- Holds 30 litres of spray liquid on a drone, and is lifted out upward for filling.
- Datum: z from the ground, x and y from the outlet's axis.
- It rests on six 26 × 40 pads, their tops at z = 694, at x = ±150 and y = -90, 25 and 80.
- Between the beams are two upright guides with faces at x = ±123. Their grooves are centred on y = 0, 24.6 wide and 6 deep, from z = 590 to 690, and flare over the top 12 mm.
- 5 mm latch pins at z = 615 enter 8 mm from the groove floors and must hold the tank down.
- Below: a 44 mm outlet fitting with a 24 mm way, on the middle line, its top at z = 350. The valve in it enters a socket on the drone in the last 21 mm of the tank's way down.
- Four 32 mm pipe feet are welded to the floor at x = ±92 and y = ±65. Set down, the tank stands on them, clear of its valve.
- Room: y from -146 to 144. Width 360 up to z = 795 and 400 above; top at z = 900.
- Two screw caps, bore 105.8, thread pitch 5, one reachable from each side.
- Crop chemicals, sun, sloshing. 300 a year.

A closed body with two fillers, for farm chemicals and at 300 a year, suits rotomoulding in HDPE. The wall is 3 mm and the body's main edges have 7 mm radii, so that the melt covers them. The mould parts at y = 0.

The wide upper part sits on the beams; a narrower well, 234 mm across, hangs between them with 6 mm of room to each guide. Liquid bulges flat walls, so the side walls have beads 12 mm deep and the front and rear walls three shallow ones.

The guide ribs are 23 mm wide and stop 1.5 mm short of the groove floors, which leaves room for the moulding's scatter. They are parted at the latches, with a flat ledge at z = 611 under each pin.

The floor falls about 9 degrees from the sides to the sump, so the last liquid reaches the outlet. The necks lean out 41 degrees, one toward each side. Their coarse threads are moulded; the 82 mm mouths and the outlet are cut afterwards.

Full, the tank weighs about 32 kg, and under its wide part only 4 mm are left over the beams, where fingers would be caught. So its top has seats for two bought bow handles of glass-filled nylon, 112 mm between screws and 50 mm high, set crosswise at y = -60 and 60. The higher one ends at z = 893, and a 12 mm bar leaves 38 mm for gloved fingers. Each is screwed down from above on two moulded-in M6 inserts of stainless steel, closed at the inner end, 14 mm across and 15 long. They lie flush with the floor, and 3 mm of melt covers them inside. The screws that hold them in the mould come out before it opens.

Should one handle take the whole weight for a moment, each of its screws pulls with 160 N, up to 24 mm from the flank beside it. That is 3.8 N m on a band of floor 60 mm wide: 43 MPa in a 3 mm wall, where HDPE yields at about 20. Under each handle such a band is therefore 6 mm thick, which brings it down to 11 MPa. Hot air led onto the mould there gathers the melt, and the thickness is gauged on the first mouldings.
 Full, it is a lift for two people, one on each side of the drone with a handle each: 32 kg is too much for one.

CAD program (build123d, mm):

```python
"""Tank."""

import functools
import math
from build123d import *

LOW = (Align.CENTER, Align.CENTER, Align.MIN)
HIGH = (Align.CENTER, Align.CENTER, Align.MAX)
ARM_Z = 670  # height of the arms' axes
STUB = 40
BEAM_W, BEAM_X = 30, 150  # side beams 30 x 40 x 2
FRAME_TOP = ARM_Z + STUB / 2
BEAM_IN = BEAM_X - BEAM_W / 2
TANK_FRONT = -138
TANK_REAR = 132
TANK_WALL, TANK_EDGE_R, BOSS_R = 3, 7, 4
RIB_R, RIB_FILL = 3.5, 2  # the melt gathers in a guide rib's corners
BEAD_SIZE, BEAD_ZS = (200, 36, 4), (460, 570, 680)
SIDE_BEAD, SIDE_BEAD_ZS = (42, 16, 12), (425, 478, 531, 636)  # mouth, floor and depth: full, the walls bulge 2 of their 6 mm of room
PAD_T = 4
TANK_SEAT_Z = FRAME_TOP + PAD_T
TANK_HALF, TANK_EAVE_Z, TANK_CORNER = 172, 790, (34, 26)
RAIL_X, RAIL_W, RAIL_Z, RAIL_DROP = 100, 16, 852, 14
STEP_ZS, STEP_YS, STEP_HALF, STEP_RUN = (814, 831, 843), (-106, -10), 66, 9  # the stepped top between the rails
WELL_HALF, WELL_Z, SUMP_Z, SUMP_HALF = 117, 364, 350, 30  # the part under the beams
RIB_W = 24
RIB_H = 6
RIB_Z = 560
TANK_RIB_PLAY, TANK_RIB_TOP_Z = (1.5, 0.5), 646  # room for the moulding's scatter at a rib's crest and sides; its upper length is in the groove 8 before the valve meets its socket
LATCH_Z = 615
LATCH_LEDGE = 4
NECK_X, NECK_Z, NECK_TILT, NECK_D, NECK_H, NECK_BORE, NECK_PITCH = 127, 828, 41, 105, 39, 82, 5
THREAD_H, THREAD_TOP, THREAD_ANGLE, THREAD_TURNS, THREAD_Z, THREAD_START = 2, 0.8, 60, 2.75, 17, 45  # the coarse neck thread
THREAD_FLANK = math.tan(math.radians(THREAD_ANGLE / 2))
NECK_FOOT, NECK_TAPER = 3, (16, 26)  # under the shoulder the neck runs in to meet the rail
OUTLET_BORE = 24
HANDLE_YS, HANDLE_SCREWS, INSERT_D, INSERT_L = (-60, 60), 112, 14, 15  # bow handles across the stepped top, on moulded-in M6 inserts
HANDLE_BANDS, HANDLE_BAND_W, HANDLE_FLOOR = (148, 159), 60, 6  # from flank to flank the floor under a handle is thicker: 3 would yield if one handle took all
GUIDE_T = 12


def both_sides(half):
    """A closed outline from its right half."""
    return [*half, *((-x, y) for x, y in reversed(half))]


def facet(a, b, c, inset=0.0):
    """The plane through three corners, facing up, moved in by inset."""
    normal = (Vector(b) - Vector(a)).cross(Vector(c) - Vector(a)).normalized()
    return Plane(a, z_dir=normal if normal.Z > 0 else -normal).offset(-inset)


def across(point):
    return (-point[0], *point[1:])


def neck_frame(side):
    """A filler neck's root on the tank's shoulder, in the tank's coordinates."""
    return Location((side * NECK_X, 0, NECK_Z), (0, side * NECK_TILT, 0))


def tank_ribs(radius):
    """The guide ribs, parted for the latch pins."""
    with BuildPart(mode=Mode.PRIVATE) as ribs:
        for z0, z1 in ((RIB_Z, LATCH_Z - LATCH_LEDGE), (TANK_RIB_TOP_Z, FRAME_TOP - TANK_EDGE_R)):
            with Locations((0, 0, z0)):
                Box(2 * (BEAM_IN - GUIDE_T + RIB_H - TANK_RIB_PLAY[0]), RIB_W - 2 * TANK_RIB_PLAY[1], z1 - z0, align=LOW)
        fillet(ribs.edges(), radius)
    return ribs.part


@functools.cache
def tank_body():
    """The tank's outside as a solid, y = 0 at the mould's parting."""
    with BuildPart() as trough:  # the stepped top between the rails
        with BuildSketch(Plane.YZ):
            Polygon((TANK_FRONT, STEP_ZS[0]), (STEP_YS[0] - STEP_RUN, STEP_ZS[0]), (STEP_YS[0], STEP_ZS[1]), (STEP_YS[1] - STEP_RUN, STEP_ZS[1]),
                    (STEP_YS[1], STEP_ZS[2]), (TANK_REAR, STEP_ZS[2]), (TANK_REAR, RAIL_Z + 1), (TANK_FRONT, RAIL_Z + 1), align=None)
        extrude(amount=TANK_HALF, both=True)
        flank = [(STEP_HALF, 0, STEP_ZS[0]), (STEP_HALF, 1, STEP_ZS[0]), (RAIL_X - RAIL_W, 0, RAIL_Z)]
        split(bisect_by=facet(*flank), keep=Keep.TOP)
        split(bisect_by=facet(*map(across, flank)), keep=Keep.TOP)
    with BuildPart() as well:  # between the beams, down to the sump
        with Locations((0, TANK_FRONT, SUMP_Z)):
            Box(2 * WELL_HALF, TANK_REAR - TANK_FRONT, TANK_SEAT_Z - SUMP_Z, align=(Align.CENTER, Align.MIN, Align.MIN))
        for low, high in [((SUMP_HALF, 0), (WELL_HALF, 0)), ((-SUMP_HALF, 0), (-WELL_HALF, 0)), ((0, -SUMP_HALF), (0, TANK_FRONT)), ((0, SUMP_HALF), (0, TANK_REAR))]:
            beside = (low[0] + low[1], low[1] + low[0], SUMP_Z)
            split(bisect_by=facet((*low, SUMP_Z), beside, (*high, WELL_Z)), keep=Keep.TOP)
    with BuildPart() as body:
        with BuildSketch(Plane.XY.offset(TANK_SEAT_Z)):  # above the beams, with bevelled corners and sloping shoulders
            Polygon(*both_sides([(TANK_HALF - TANK_CORNER[0], TANK_FRONT), (TANK_HALF, TANK_FRONT + TANK_CORNER[1]),
                                 (TANK_HALF, TANK_REAR - TANK_CORNER[1]), (TANK_HALF - TANK_CORNER[0], TANK_REAR)]), align=None)
        extrude(amount=RAIL_Z - TANK_SEAT_Z)
        shoulder = [(TANK_HALF, 0, TANK_EAVE_Z), (TANK_HALF, 1, TANK_EAVE_Z), (RAIL_X, 0, RAIL_Z)]
        split(bisect_by=facet(*shoulder), keep=Keep.BOTTOM)
        split(bisect_by=facet(*map(across, shoulder)), keep=Keep.BOTTOM)
        split(bisect_by=facet((0, TANK_FRONT, RAIL_Z - RAIL_DROP), (1, TANK_FRONT, RAIL_Z - RAIL_DROP), (0, STEP_YS[1], RAIL_Z)), keep=Keep.BOTTOM)
        add(trough.part, mode=Mode.SUBTRACT)
        add(well.part)
        fillet(body.edges(), TANK_EDGE_R)
        for wall in (Plane.XZ.offset(-TANK_FRONT), Plane((0, TANK_REAR, 0), (-1, 0, 0), (0, 1, 0))):  # beads stiffen the two wide walls
            with BuildSketch(wall) as beads:
                with Locations(*[(0, z) for z in BEAD_ZS]):
                    SlotOverall(*BEAD_SIZE[:2])
            extrude(beads.sketch, amount=-BEAD_SIZE[2], taper=55, mode=Mode.SUBTRACT)
        mouth, floor, depth = SIDE_BEAD
        with BuildSketch(Plane.XZ) as side_beads:  # deep beads keep the side walls off the guides
            with Locations(*[(WELL_HALF, z) for z in SIDE_BEAD_ZS]):
                Polygon((0, -mouth / 2), (0, mouth / 2), (-depth, floor / 2), (-depth, -floor / 2), align=None)
            mirror(about=Plane.YZ)
        extrude(side_beads.sketch, amount=TANK_HALF, both=True, mode=Mode.SUBTRACT)
        add(tank_ribs(RIB_R + RIB_FILL))
        with BuildPart() as bosses:  # filler necks
            with Locations(neck_frame(1) * Pos(0, 0, -NECK_FOOT), neck_frame(-1) * Pos(0, 0, -NECK_FOOT)):
                Cylinder(NECK_D / 2, NECK_H + NECK_FOOT, align=LOW)
                Cone(NECK_D / 2 - NECK_TAPER[0], NECK_D / 2, NECK_TAPER[1], align=HIGH)
            fillet(bosses.edges().filter_by(GeomType.CIRCLE), BOSS_R)
    return body.part


def thread_ridge(crest, top, z, turns):
    """A right-hand ridge that rises from inside the neck's wall to a crest top wide; it starts at height z on +x."""
    root = NECK_D / 2 - 0.3
    foot = top / 2 + THREAD_FLANK * (crest - root)
    with BuildPart(mode=Mode.PRIVATE) as ridge:
        with BuildLine():
            Helix(NECK_PITCH, NECK_PITCH * turns, crest, center=(0, 0, z))
        with BuildSketch(Plane.XZ):
            Polygon((crest, z - top / 2), (crest, z + top / 2), (root, z + foot), (root, z - foot), align=None)
        sweep(is_frenet=True)
    return ridge.part


@functools.cache
def tank_outside():
    """What the mould forms: the body with the ribs' corners filled out, and a thread on each neck."""
    ridge = thread_ridge(NECK_D / 2 + THREAD_H, THREAD_TOP, THREAD_Z, THREAD_TURNS)
    with BuildPart(mode=Mode.PRIVATE) as outside:
        add(tank_body())
        add(tank_ribs(RIB_R))
        with Locations(*[neck_frame(side) * Rot(0, 0, THREAD_START) for side in (1, -1)]):
            add(ridge)
    return outside.part


outside, inside = tank_outside(), offset(tank_body(), -TANK_WALL, kind=Kind.ARC)
with BuildPart() as tank:
    add(outside)
    add(inside, mode=Mode.SUBTRACT)
    for y, z, length in zip(HANDLE_YS, STEP_ZS[1:], HANDLE_BANDS):  # the handles' seats: thick floor, and melt round the inserts
        with Locations((0, y, z - 1)):
            Box(length, HANDLE_BAND_W, HANDLE_FLOOR - 1, align=HIGH)
            with GridLocations(HANDLE_SCREWS, 0, 2, 1):
                Cylinder(INSERT_D / 2 + TANK_WALL, INSERT_L + TANK_WALL - 1, align=HIGH)
        with Locations((0, y, z)), GridLocations(HANDLE_SCREWS, 0, 2, 1):
            Cylinder(INSERT_D / 2, INSERT_L, align=HIGH, mode=Mode.SUBTRACT)
    with Locations(neck_frame(1) * Pos(0, 0, NECK_H), neck_frame(-1) * Pos(0, 0, NECK_H)):
        Cylinder(NECK_BORE / 2, 4 * TANK_WALL, mode=Mode.SUBTRACT)
    with Locations((0, 0, SUMP_Z)):
        Cylinder(OUTLET_BORE / 2, 4 * TANK_WALL, mode=Mode.SUBTRACT)

result = tank.part
```
